A robot forearm has a belt drive on each side, and both need closing against grinding dust and knocks: 600 covers a year. I want one pattern for both sides.

Put the origin on the cover's seat, on its long axis and 640 mm behind the wrist axis. I measure the places below back from the wrist axis. The outline of the forearm's outer face is an arc of 60 mm radius at that axis and one of 56 mm radius 290 mm further back, joined by tangents. Its flat rim is 9 mm wide and carries a gasket, 0.8 mm thick when squeezed. Ten M4 threads run along the rim, 5 mm inside the outline: pairs at 50, 150 and 250 mm, and two at each end, 45° off the long axis.

Pulleys up to 46 mm across stand 13.7 mm above the face, on the long axis at 0, 154 and 255 mm. The face is 74 mm from the forearm's centre line, and the tool's hoses sweep round that line at 111 mm radius. Stay inside 108 mm.

One pattern serves both sides because the outline is symmetrical about its long axis. I cast it in A356: sand casting gives the domed shape without a press tool, and a 4 mm wall stands up to knocks.

Height is squeezed from both sides. Inside, the roof is 16 mm above the seat; the pulleys reach 12.9 mm above it once the gasket is in, which leaves 3.1 mm. Outside, the cover is 20 mm high. A square-edged box of that height would reach √(95² + 60²) = 112 mm from the centre line and strike the hoses. So the top draws in by 20 mm all round, which keeps the cover within about 105 mm.

At each of the ten screws an 8 mm wide notch is milled down to a flat 5 mm above the seat. Behind it the wall is thinner, 2.6 mm at the least. The heads bear squarely there and sit below the dome. The edge has 1.5° of draft, and the seat is faced for the gasket.

The part in CadQuery (millimetres):

```python
"""Belt cover.

The wrist axis crosses the long axis at x = -640, and x runs back along the forearm.
The seat lies on z = 0, which is 0.8 above the forearm's face once the gasket is squeezed; z points away from the forearm.
"""

import math
import cadquery as cq

FOREARM = 640
CLEARANCE = {3: 3.4, 4: 4.5, 5: 5.5, 6: 6.6, 8: 9, 10: 11, 12: 14, 16: 17.5}
DRAFT = 1.5


def lean(height):
    return height * math.tan(math.radians(DRAFT))


CHEEK = ((-FOREARM, 60), (-350, 56))  # the cover's outline: x and radius of each end
BELT_RIM = 10
COVER_H, COVER_WALL, COVER_SEAT = 20, 4, 5


def cheek_radius(y):
    (y0, r0), (y1, r1) = CHEEK
    return r0 + (r1 - r0) * (y - y0) / (y1 - y0)


NOTCH_W, NOTCH_SPOTS = 8, [(-590, 90), (-490, 90), (-390, 90), (CHEEK[0][0], 135), (CHEEK[1][0], 45)]  # screw notches: place along the cover, angle
NOTCHES = [
    cq.Location((y, 0, 0), (0, 0, 1), side * angle) * cq.Location((cheek_radius(y) - BELT_RIM / 2, 0, 0))
    for y, angle in NOTCH_SPOTS
    for side in (1, -1)
]


def cheek(z, inset=0):
    """The outline of the forearm's face and of its cover: two circles and their tangents."""
    (y0, r0), (y1, r1) = [(y, r - inset) for y, r in CHEEK]
    s = (r0 - r1) / (y1 - y0)
    a, b = (y0 + r0 * s, r0 * math.sqrt(1 - s * s)), (y1 + r1 * s, r1 * math.sqrt(1 - s * s))
    c, d = (b[0], -b[1]), (a[0], -a[1])
    return (
        cq.Workplane("XY", origin=(0, 0, z))
        .moveTo(*d)
        .lineTo(*c)
        .threePointArc((y1 + r1, 0), b)
        .lineTo(*a)
        .threePointArc((y0 - r0, 0), d)
        .close()
        .val()
    )


def loft(sections, ruled=False):
    return cq.Workplane(obj=cq.Solid.makeLoft([cheek(z, inset) for z, inset in sections], ruled))


cover_room = loft([(0, BELT_RIM + 1), (9, BELT_RIM + 2), (COVER_H - COVER_WALL, 21)], ruled=True)

cover_casting = (
    loft([(0, 0), (6, lean(6))], ruled=True)
    .union(loft([(6, lean(6)), (12, 3.5), (17, 10), (COVER_H, 20)]))
    .cut(cover_room)
)

notch_cutters = (
    cq.Workplane("XY", origin=(0, 0, COVER_SEAT))
    .pushPoints([notch * cq.Location((BELT_RIM / 2, 0, 0)) for notch in NOTCHES])
    .slot2D(BELT_RIM + NOTCH_W, NOTCH_W)
    .extrude(COVER_H)
)

screw_holes = cq.Workplane("XY").pushPoints(NOTCHES).circle(CLEARANCE[4] / 2).extrude(COVER_SEAT)

result = cover_casting.cut(notch_cutters).cut(screw_holes)
```
